This part is the floating base on which a heat press's exchangeable lower bed rests. Four spring posts, 22 mm across with M8 threads in their tops, hold it up at x = ±100 and y = ±58 mm from its centre, pushing with about 165 N each. The posts stand where welded guides put them, up to 0.5 mm out of place. The bed's flat base plate, 250 x 180 mm, lies on top, and its 39.8 mm spigot goes down through the centre into a sleeve of 40 mm bore. Over each post the base plate, 8 mm thick, has a 14.5 mm hole for the 13 mm head of the post's M8 cap screw, and these heads keep the bed from turning. In use 5 kN passes straight through to a tube of 114.3 mm diameter underneath. We make 400 a year.

The pressing force goes straight down into the tube, so this part mainly has to be flat and join the posts to the middle. An 8 mm plate of S235 does that. It is laser-cut, welded to the tube and sleeve below it, and powder-coated.

I give it the bed plate's outline, 250 x 180 mm, so that the bed is backed over its whole base. The corners are rounded to 8 mm. The post centres are then 25 mm or more from any edge, and each 22 mm post top seats fully.

The four holes are 9 mm for M8 screws. That 0.5 mm a side lets the plate be screwed down to the posts as they stand, without forcing them sideways in their guides. The centre hole is 41 mm, slightly larger than the sleeve's bore, so the sleeve alone locates the spigot.

The part in FreeCAD (millimetres):

```python
"""Carrier."""

import FreeCAD as App
import Part
from FreeCAD import Vector

SIDES = (-1, 1)


def corners(x, y):
    return [(i * x, j * y) for i in SIDES for j in SIDES]


PLATE_T = 8
POSTS = corners(100, 58)
CARRIER = (250, 180)
SLEEVE_BORE = 40

centre = SLEEVE_BORE + 1
pegs = 9

length, width = CARRIER
plate = Part.makeBox(length, width, PLATE_T, Vector(-length / 2, -width / 2, 0))
upright = [
    e for e in plate.Edges
    if abs(e.Vertexes[0].Z - e.Vertexes[1].Z) > PLATE_T / 2
]
plate = plate.makeFillet(8, upright)

holes = [Part.makeCylinder(centre / 2, PLATE_T)]
for x, y in POSTS:
    holes.append(Part.makeCylinder(pegs / 2, PLATE_T, Vector(x, y, 0)))
plate = plate.cut(holes)

result = plate
Part.show(result)
```
